Closing the underside of a washer's three-plunger pump head, this block joins inlet, outlet and pressure relief at up to 15 MPa; coordinates are from the pump's axis and the head's face. Suction valves, 12 mm across, sit in the head on a 30 mm radius and delivery valves on an 11 mm radius, four M8 bolts pass on a 47 mm radius, and a 12 x 14 mm outlet check valve goes in the centre. All ports lie 20 mm down: inlet M16 x 1.5 at x -10, y -52; outlet M10 x 1 at x -44; and from x 77 an M24 x 1.5 cap, a 10 mm piston, a pressed 8.06 mm seat ending at x 22 and an 8 mm pilot from x 3, which has hose pressure at its end, pump pressure between it and the seat, and suction beyond the seat. Two M5 base screws and an M4 earth screw also fix here, and 60,000 are needed a year.

The pressure tries to part the block from the head, and a porous wall would leak. I forge it in 6061-T6 and drill the passages in sound metal. It is a 12 mm plate with thick bars only where ports run, then anodised against the water, with the earth point masked.

Two ring-shaped galleries are cut in the top. The inner one, 31 mm across, collects the delivery. The outer one, 7 mm wide, feeds the suction valves, whose 12 mm bodies rest on the metal at both sides of it. O-ring grooves separate the galleries from each other and from the air. The inner ring seals at 43.2 mm, so the bolts hold 1,466 mm² x 15 MPa = 22 kN, plus the thrust of the suction valves.

The relief bore matters most. The 10 and 8 mm diameters are reamed from the cap's side in one set-up, so the piston's cone meets its seat all round. Small holes from above bring pump pressure in before the seat and lead it to suction beyond it. A 4 mm weep hole drains the spring chamber.

The model, in CadQuery:

```python
"""Manifold. The pump's axis is z, upward, and the head's face lies at z = 134."""

from math import cos, radians, sin, sqrt, tan
import cadquery as cq

X, Y, Z = cq.Vector(1, 0, 0), cq.Vector(0, 1, 0), cq.Vector(0, 0, 1)
PORT_Z = 114
MANIFOLD_TOP = 134
PLATE = 12
BOLT_R = 47
BOLTS = (45, 135, 225, 315)
VALVE_D = 12
VALVE_LENGTH = 14
SUCTION_R = 30
GALLERIES = [(0, 31, 4), (53, 67, 4), (37.8, 43.2, 1.5), (73.8, 79.2, 1.5)]  # inner and outer diameter, depth
INLET_X = -10
INLET_Y = -52
OUTLET_X = -44
UNLOADER_X = 77
UNLOADER_SEAT_X = 22
BASE_SCREWS, BASE_TOP, EARTH_AT = [(0, 30), (16, -30)], 96, (53, -14)
PILOT_X = 3
UNLOADER_SEAT = [(8.06, 5), (9.6, 1)]  # diameter, length
WEEP_X = 52
DRAFT = 3


def block(x0, x1, y0, y1, depth, r, edge=0):
    """A drafted block with corner radius r, down from the top; edge rounds the far end."""
    outline = cq.Sketch().rect(x1 - x0, y1 - y0).vertices().fillet(r)
    solid = (
        cq.Workplane("XY", origin=((x0 + x1) / 2, (y0 + y1) / 2, MANIFOLD_TOP))
        .placeSketch(outline)
        .extrude(-depth, taper=DRAFT)
    )
    return solid.faces("<Z").edges().fillet(edge) if edge else solid


def bored(point, way, points, tip=0.3):
    """A hole with a profile of (diameter, depth), ending in a drill point."""
    across = X if abs(way.z) > 0.5 else Z
    d, depth = points[-1]
    outline = [(0, 0)] + [(p / 2, z) for p, z in points] + [(0, depth + tip * d)]
    return (
        cq.Workplane(cq.Plane(point, across, across.cross(way)))
        .polyline(outline)
        .close()
        .revolve(360, (0, 0, 0), (0, 1, 0))
    )


def drilled(x, y, d, depth):
    """A plain drilled hole, down from the top."""
    return bored((x, y, MANIFOLD_TOP), Z * -1, [(d, 0), (d, depth)])


def tapped(d, depth, pitch, drill_depth):
    """The profile of a tapped hole and its tapping drill."""
    return [(d, 0), (d, depth), (d - pitch, depth), (d - pitch, drill_depth)]


# The outline that head and manifold share, rounded about their four bolts
half = BOLT_R / sqrt(2) + 10
manifold = (
    block(-half, half, -half, half, PLATE, 10)
    .union(block(OUTLET_X - 3, 40, -15, 15, 34, 5, 2.5))
    .union(block(30, UNLOADER_X + 3, -19.5, 19.5, 37.5, 5, 2.5))
    .union(block(INLET_X - 15, INLET_X + 15, INLET_Y - 3, 0, 34, 5, 2.5))
)
for x, y in BASE_SCREWS:
    manifold = manifold.union(
        cq.Workplane("XY", origin=(x, y, MANIFOLD_TOP))
        .circle(17 / 2)
        .extrude(BASE_TOP - MANIFOLD_TOP, taper=DRAFT)
    )

manifold = manifold.intersect(
    cq.Workplane("XY", origin=(OUTLET_X, INLET_Y, BASE_TOP)).box(
        UNLOADER_X - OUTLET_X, 50 - INLET_Y, MANIFOLD_TOP - BASE_TOP, centered=False
    )
)

# Ring galleries
for inner, outer, depth in GALLERIES[1:]:
    manifold = manifold.cut(
        cq.Workplane("XY", origin=(0, 0, MANIFOLD_TOP)).circle(outer / 2).circle(inner / 2).extrude(-depth)
    )

# Central gallery and valve bore, with its lead
_, gallery_d, floor = GALLERIES[0]
valve = [
    (gallery_d, 0),
    (gallery_d, floor),
    (VALVE_D + 2 * 0.5 * tan(radians(30)), floor),
    (VALVE_D, floor + 0.5),
    (VALVE_D, VALVE_LENGTH),
    (6, VALVE_LENGTH),
    (6, 20),
]
manifold = manifold.cut(bored((0, 0, MANIFOLD_TOP), Z * -1, valve))

# Holes from above
manifold = (
    manifold.cut(drilled(13.4, 0, 4, 20))
    .cut(drilled(SUCTION_R, 0, 5, 20))
    .cut(drilled(INLET_X, -sqrt(SUCTION_R**2 - INLET_X**2), 6.5, 20))
    .cut(bored((*EARTH_AT, MANIFOLD_TOP), Z * -1, tapped(4, 6.5, 0.7, 8)))
)
for a in BOLTS:
    manifold = manifold.cut(drilled(BOLT_R * cos(radians(a)), BOLT_R * sin(radians(a)), 9, PLATE + 2))

# Holes from below
for x, y in BASE_SCREWS:
    manifold = manifold.cut(bored((x, y, BASE_TOP), Z, tapped(5, 10, 0.8, 13)))
# drains the spring chamber behind the relief piston
manifold = manifold.cut(bored((WEEP_X, 0, BASE_TOP), Z, [(4, 0), (4, 8)]))

# Ports
inlet = [(20, 0), (20, 1.15), (16, 1.15), *tapped(16, 21.5, 1.5, 25)[1:]]
outlet = [(15, 0), (15, 1.15), (10, 1.15), *tapped(10, 14, 1, 47.2)[1:]]
seat_depth = UNLOADER_X - UNLOADER_SEAT_X + UNLOADER_SEAT[1][1]
unloader = [
    (24, 0),
    (24, 21),
    (22.5, 21),
    (22.5, 33.5),
    (10 + 2 * tan(radians(30)), 33.5),
    (10, 34.5),
    (10, seat_depth),
    (8, seat_depth),
    (8, UNLOADER_X - PILOT_X + 2),
]
manifold = (
    manifold.cut(bored((INLET_X, INLET_Y, PORT_Z), Y, inlet))
    .cut(bored((OUTLET_X, 0, PORT_Z), X, outlet))
    .cut(bored((UNLOADER_X, 0, PORT_Z), X * -1, unloader, tip=0))
)

result = manifold
```
